- This is the bottom flange of the column that carries a six-axis welding arm.
- Datum: the column's centreline and the flange's underside.
- Above: a square steel tube, 250 mm outside with a 10 mm wall, centred.
- Below: a faced pad, 480 mm square, with M16 threads on a 350 × 350 mm square and two 10 mm dowels at x = 0, y = ±175: a round one at -175, and at +175 a diamond one that leaves play along y.
- A 200 mm cable way comes up through the pad and must stay open.
- Load: 2.3 kN·m of overturning in any direction as the arm starts and stops, and 250 kg of weight.
- The arm must return to the same place after the column has been taken off.
- 40 a year, in a workshop with spatter.

Overturning sets the thickness. One pair of bolts takes 2,300 / 0.35 = 6.6 kN, 50 mm outside the tube's face. Across the 410 mm width of a 20 mm plate that bends the steel to about 12 N/mm². Along a diagonal a single bolt takes 4.6 kN, which about doubles that. The plate is therefore stiff rather than highly stressed, and plain S235 will do.

It is cut by laser, 410 mm square with 20 mm corner radii, which leaves 30 mm from each bolt's centre to the edge. The bolt holes are 18 mm. The 200 mm opening lies inside the tube's 230 mm bore, so the wall stands on solid plate all round.

Welding pulls a flange out of flat. The underside is therefore faced, and the two dowel holes reamed, only once the column is welded. The upper edges of the outline are broken by 0.4 mm. The model leaves the upper rim of the cable opening sharp; it must be broken by 0.4 mm too before cables are drawn through.

The model, in FreeCAD:

```python
"""Pedestal foot."""

import FreeCAD as App
import Part
from FreeCAD import Vector

CLEAR = {3: 3.4, 4: 4.5, 5: 5.5, 6: 6.6, 8: 9, 10: 11, 12: 13.5, 16: 18}  # ISO 273, medium, except M16, which has 17.5 there
DOWEL = 10
EDGE_BREAK = 0.4  # on the cut edges of large plates
CENTRE = ((0, 0),)


def grid(du, dv, centre=(0, 0)):
    return [(centre[0] + i * du / 2, centre[1] + j * dv / 2) for i in (-1, 1) for j in (-1, 1)]


def centred(du, dv, thickness, radius):
    """A flat piece on z = 0, centred on the origin, with rounded corners."""
    block = Part.makeBox(du, dv, thickness, Vector(-du / 2, -dv / 2, 0))
    corners = [e for e in block.Edges if e.BoundBox.ZLength > thickness / 2]
    return block.makeFillet(radius, corners)


def plate(blank, thickness, *holes):
    """A flat piece on z = 0 with holes (diameter, points)."""
    tools = [
        Part.makeCylinder(diameter / 2, thickness + 2, Vector(x, y, -1))
        for diameter, points in holes
        for x, y in points
    ]
    return blank.cut(tools)


PEDESTAL_BOLTS = grid(350, 350)
PEDESTAL_WAY = 200  # diameter of the cable way
PEDESTAL_DOWELS = [(0, -175), (0, 175)]
PEDESTAL_T = 20

blank = centred(410, 410, PEDESTAL_T, 20)

# The top outline is broken; round holes are left out.
rim = [e for e in blank.Edges if e.CenterOfMass.z > PEDESTAL_T - 0.001]
blank = blank.makeChamfer(EDGE_BREAK, rim)

result = plate(blank, PEDESTAL_T, (CLEAR[16], PEDESTAL_BOLTS), (DOWEL, PEDESTAL_DOWELS), (PEDESTAL_WAY, CENTRE))
Part.show(result)
```
